On a driverless pallet stacker, a 70 kg control cabinet stands on two hollow posts above the motor bay. This part carries the posts. Datum: the middle of the front face of the bulkhead below, a steel plate 780 wide and 12 thick, whose level top edge is the only support.

- Post feet: 10 mm plates, each with two M10 bolts from above, 308 mm out, 28 in front of the datum and 20 behind.
- One 14 mm loom, or two of 11 mm side by side, enter each post from below, 362 out, in front of the bulkhead.
- A battery disconnect switch hangs below, centred 24 in front: body 76 across and 40 deep, 10 mm shaft, two M5 threads 56 apart across the truck.
- The hood ends 50 in front; a hinged lid starts 40 behind.
- Somebody may push the cabinet's top with 400 N, 850 above this part.
- 200 a year.

The cabinet needs a stiff ledge on the edge of a plate, so this is one flat piece, 780 x 84 x 10 mm, laser-cut from S355 and welded along the bulkhead. It reaches 48 mm forward and 36 back from the datum, which keeps it clear of hood and lid. The weld stops short of the loom holes and the rear bolts' threads, which come within 3 mm of the bulkhead, and of the switch, which comes within 4.

The push makes 340 N m, or 170 a post. Over bolts 48 mm apart that is 3.5 kN each. The front bolt pulls 28 mm from the bulkhead: 99 N m on a strip 100 wide and 10 thick, about 59 MPa. The same 10 mm gives the M10 threads a full diameter of engagement, so no nuts are needed under the hood.

The loom holes are 30 mm, for two looms abreast, and sit 18 mm in front of the datum; they clear the bulkhead by 3. The switch gets a 14 mm hole for its shaft and two countersunk M5 holes.

The part in build123d (millimetres):

```python
"""Shelf. x runs across the truck, y backward and z up; the bulkhead's front face lies at y = 358 and its top edge at z = 0."""

import math
from build123d import *

BODY_HALF, SIDE_T = 400, 10
BAY_HALF = BODY_HALF - SIDE_T
SHELF_Y = (310, 394)
SHELF_T = 10
POST_X = 362
POST_FOOT_Y = 350
FOOT_SCREWS = [(308, 330), (308, 378)]
POST_DUCT_D = 30
DISCONNECT_Y = 334
CUT = Mode.SUBTRACT
UP = (0, 0, 1)
DOWN = (0, 0, -1)
RIGHT = (1, 0, 0)
AFT = (0, 1, 0)
FOOTED = (Align.CENTER, Align.CENTER, Align.MIN)
SIDES = (-1, 1)
CLEAR = {3: 3.4, 4: 4.5, 5: 5.5, 6: 6.6, 8: 9, 10: 11, 12: 13.5, 16: 17.5}


def outline(*points, on=Plane.XY):
    """A face through corners (u, v) or (u, v, radius)."""
    spots, legs = [Vector(p[0], p[1]) for p in points], []
    for k, p in enumerate(spots):
        radius = points[k][2] if len(points[k]) > 2 else 0
        a, b = (spots[k - 1] - p).normalized(), (spots[(k + 1) % len(spots)] - p).normalized()
        half = math.radians(a.get_angle(b)) / 2
        reach = radius / math.tan(half)
        legs.append((p + a * reach, p + (a + b).normalized() * (radius / math.sin(half) - radius) if radius else None, p + b * reach))
    edges = []
    for (start, middle, end), following in zip(legs, legs[1:] + legs[:1]):
        if middle:
            edges.append(Edge.make_three_point_arc(start, middle, end))
        if (following[0] - end).length > 1e-6:
            edges.append(Edge.make_line(end, following[0]))
    face = Face(Wire(edges))
    return on * (face if face.normal_at().Z > 0 else -face)


def rounded(u0, u1, v0, v1, radius=0, on=Plane.XY):
    return outline((u0, v0, radius), (u1, v0, radius), (u1, v1, radius), (u0, v1, radius), on=on)


def facing(point, way, x_dir=None):
    """A place at the point whose z axis runs along way."""
    return Location(Plane(point, x_dir=x_dir or (AFT if abs(Vector(way).normalized().X) > 0.99 else Vector(RIGHT) - Vector(way).normalized() * Vector(way).normalized().X), z_dir=way))


def boss(d, length, way, *points, mode=Mode.ADD):
    with Locations(*[facing(p, way) for p in points]):
        Cylinder(d / 2, length, align=FOOTED, mode=mode)


def holes(d, depth, way, *points):
    boss(d, depth, way, *points, mode=CUT)


def sunk(d, depth, way, *points):
    """Clearance holes with a countersink for ISO 10642."""
    holes(CLEAR[d], depth, way, *points)
    with Locations(*[facing(p, way) for p in points]):
        Cone(1.12 * d, 0.4 * d, 0.72 * d, align=FOOTED, mode=CUT)


def slab(face, start, end, mode=Mode.ADD):
    """Extrudes a face that lies on a main plane from start to end along the axis across it."""
    way = Vector(*(abs(round(v)) for v in face.normal_at()))
    extrude(face.moved(Location(way * start)), end - start, dir=way, mode=mode)


def at_z(z, points):
    return [(x, y, z) for x, y in points]


def mirrored(points):
    return [(s * p[0], *p[1:]) for s in SIDES for p in points]


with BuildPart() as plate:
    slab(rounded(-BAY_HALF, BAY_HALF, *SHELF_Y, 3), 0, SHELF_T)
    holes(10, SHELF_T, UP, *at_z(0, mirrored(FOOT_SCREWS)))
    holes(POST_DUCT_D, SHELF_T, UP, *at_z(0, mirrored([(POST_X, POST_FOOT_Y - 10)])))
    holes(14, SHELF_T, UP, (0, DISCONNECT_Y, 0))
    sunk(5, SHELF_T, DOWN, *[(s * 28, DISCONNECT_Y, SHELF_T) for s in SIDES])

result = plate.part
```
